The beam at the top of a camera gimbal: a pan motor stands on one end, and a column with the roll motor and camera hangs from the other.

Datum: the pan axis at the top face, y towards the column.

- Motor: 62 mm across, a 50 mm tail reaching 20 mm down, four M3 screws on a 56 mm circle from below. A slip ring 20 mm tall goes under the tail, on a cover.
- Column: its saddle has an opening 34.2 mm wide and 34.1 mm high, with two 0.5 mm glide pads. It covers y = 110 to 180 and slides 25 mm forward and 20 mm back for balance.
- Lock: an M5 lever through the left side at y = 173, 17 mm down, pulls on a 26 x 20 x 5 mm nut inside and travels with the saddle.
- Two 2.6 mm leads run from motor to column.

At 1 g sideways the camera twists the beam with about 24 N·m. Outdoors, 20 a year.

Twist decides the section. Between drum and column I leave the beam closed: 34 x 33 mm outside with a 22 mm bore for the leads. Over those 85 mm, 24 N·m turns it about 0.03°. An open channel with 5 mm walls would turn over 1°, which the camera would see.

I mill it from one piece of 6061-T6. The 66 mm drum is 40 mm deep, for the motor's tail and the slip ring, and is bored 50.1 mm. A 30° ramp brings the depth down to 33 mm before the saddle's foremost position.

Under the saddle a pocket opens downward from y = 125 to 210, with 5 mm walls and 6.5 mm corners for the cutter, but 3.5 mm ones at y = 210. The nut runs in it, and with the column 20 mm back reaches y = 206. Rear corners of 6.5 mm would begin at y = 203.5, so it would ride up on one after 17.5 mm and no longer clamp flat. Those of 3.5 mm begin at y = 206.5, and are cut with a 6 mm cutter. The side slot is 5.5 mm wide and runs from y = 145 to 196, the lever's travel. Ticks every 5 mm let the crew repeat a balance.

The underside has three M3 threads for the cover. A short nose stands out in front.

CAD program (build123d, mm):

```python
"""Pan arm. z = 0 is its top face."""

import math
from build123d import *

PITCH = {2.5: 0.45, 3: 0.5, 4: 0.7, 5: 0.8, 6: 1, 8: 1, 12: 1, 17: 1}
TAP_DRILL = {2.5: 2.05, 3: 2.5, 4: 3.3, 5: 4.2, 6: 5, 8: 7, 12: 11}
CLEAR = {2.5: 2.9, 3: 3.4, 4: 4.5, 5: 5.5, 6: 6.6}
LEAD_IN = 0.5
HOUSING_BOLTS = 56
STATOR_D = 50
CAP_L = 28
PLAY = 0.1
COLUMN_Y = 135
SLIDE = (-25, 20)
DRUM_D, DRUM_H, PAN_ARM_W, PAN_ARM_H, PAN_ARM_L, PAN_WALL, RAMP_FROM, RAMP_ANGLE = 66, 40, 34, 33, COLUMN_Y + 80, 5, 60, 30
RAMP_Y = (RAMP_FROM, RAMP_FROM + (DRUM_H - PAN_ARM_H) / math.tan(math.radians(RAMP_ANGLE)))
NOSE_W, NOSE_OUT, NOSE_H, EDGE = 18, 40, 19, 2
COVER_BOLTS = 58
COVER_ANGLES = (0, 180, 270)
LOBE_D = 7
LEVER_Y, LEVER_Z, TICKS_Y = COLUMN_Y + 38, -17, range(COLUMN_Y - 55, COLUMN_Y + 21, 5)
LEVER_SLOT = (LEVER_Y + SLIDE[0] - CLEAR[5] / 2, LEVER_Y + SLIDE[1] + CLEAR[5] / 2)
PAN_BORE, PAN_POCKETS = 22, ((0, 40), (COLUMN_Y - 10, PAN_ARM_L - PAN_WALL))  # between drum and column the arm is a closed tube
PANEL_Y, PANEL_Z, PANEL = (42, 108), -20, (12, 0.8)
TICK = (1, 0.3)
TICK_L = 7
TICK_Z = -8
LOW = (Align.CENTER, Align.CENTER, Align.MIN)
UP = (0, 0, 1)
DOWN = (0, 0, -1)


def polar(r, angle):
    return r * math.cos(math.radians(angle)), r * math.sin(math.radians(angle))


def ring(d, count=4, start=45):
    return [polar(d / 2, start + 360 * k / count) for k in range(count)]


def on(points, z):
    return [(x, y, z) for x, y in points]


def drill(points, way, d, depth):
    with Locations(*[Plane(p, z_dir=way) for p in points]):
        Cylinder(d / 2, depth, align=LOW, mode=Mode.SUBTRACT)


def tap(points, way, m, depth):
    """A blind thread, drilled three pitches deeper."""
    drill(points, way, m, depth)
    drill(points, way, TAP_DRILL[m], depth + 3 * PITCH[m])


def lead_in(at, way, d):
    with Locations(Plane(at, z_dir=way)):
        Cone(d / 2 + LEAD_IN, d / 2, LEAD_IN, align=LOW, mode=Mode.SUBTRACT)


HOUSING_HOLES = ring(HOUSING_BOLTS)
COVER_HOLES = [polar(COVER_BOLTS / 2, a) for a in COVER_ANGLES]
SPIGOT_D = STATOR_D
CAP_BORE = SPIGOT_D + PLAY

with BuildPart() as arm:
    with BuildSketch() as plan:
        Circle(DRUM_D / 2)
        with Locations((0, PAN_ARM_L / 2)):
            RectangleRounded(PAN_ARM_W, PAN_ARM_L, 5)
        with Locations((0, -NOSE_OUT / 2)):
            RectangleRounded(NOSE_W, NOSE_OUT, 3)
        fillet([v for v in plan.vertices() if abs(math.hypot(v.X, v.Y) - DRUM_D / 2) < 0.01 and abs(v.Y) > 1], 5.5)
    extrude(amount=-DRUM_H)
    chamfer(arm.edges().group_by(Axis.Z)[-1], EDGE)
    with BuildSketch(Plane.XY.offset(-NOSE_H)):  # the nose stops short of the drum's foot
        with Locations((0, -NOSE_OUT)):
            Rectangle(DRUM_D, NOSE_OUT)
        Circle(DRUM_D / 2, mode=Mode.SUBTRACT)
    extrude(amount=-DRUM_H, mode=Mode.SUBTRACT)
    with BuildSketch(Plane.YZ):
        Polygon((RAMP_Y[0], -DRUM_H), (PAN_ARM_L, -DRUM_H), (PAN_ARM_L, -PAN_ARM_H), (RAMP_Y[1], -PAN_ARM_H), align=None)
    extrude(amount=DRUM_D, both=True, mode=Mode.SUBTRACT)
    with BuildSketch(Plane.XY.offset(-PAN_WALL)):
        for y0, y1 in PAN_POCKETS:
            with Locations((0, (y0 + y1) / 2)):
                RectangleRounded(PAN_ARM_W - 2 * PAN_WALL, y1 - y0, 6.5)
        with Locations((0, PAN_POCKETS[1][1] - 10)):  # tighter rear corners, clear of the lever's nut
            RectangleRounded(PAN_ARM_W - 2 * PAN_WALL, 20, 3.5)
    extrude(amount=-DRUM_H, mode=Mode.SUBTRACT)
    drill([(0, PAN_ARM_L, -PAN_ARM_H / 2)], (0, -1, 0), PAN_BORE, PAN_ARM_L)
    drill([(0, 0, 0)], DOWN, CAP_BORE, DRUM_H)
    lead_in((0, 0, 0), DOWN, CAP_BORE)
    drill(on(HOUSING_HOLES, 0), DOWN, CLEAR[3], DRUM_H)
    drill(on(HOUSING_HOLES, -CAP_L), DOWN, LOBE_D, DRUM_H)
    tap(on(COVER_HOLES, -DRUM_H), UP, 3, 7)
    with BuildSketch(Plane.YZ.offset(-PAN_ARM_W / 2)):
        with Locations((sum(LEVER_SLOT) / 2, LEVER_Z)):
            SlotOverall(LEVER_SLOT[1] - LEVER_SLOT[0], CLEAR[5])
    extrude(amount=PAN_WALL, mode=Mode.SUBTRACT)
    with BuildSketch(Plane.YZ.offset(-PAN_ARM_W / 2)):  # balance scale
        with Locations(*[(y, TICK_Z) for y in TICKS_Y]):
            SlotOverall(TICK_L, TICK[0], rotation=90)
    extrude(amount=TICK[1], mode=Mode.SUBTRACT)
    with BuildSketch(Plane.YZ.offset(-PAN_ARM_W / 2)):  # sunk side panel
        with Locations((sum(PANEL_Y) / 2, PANEL_Z)):
            SlotOverall(PANEL_Y[1] - PANEL_Y[0], PANEL[0])
    extrude(amount=PANEL[1], mode=Mode.SUBTRACT)

result = arm.part
```
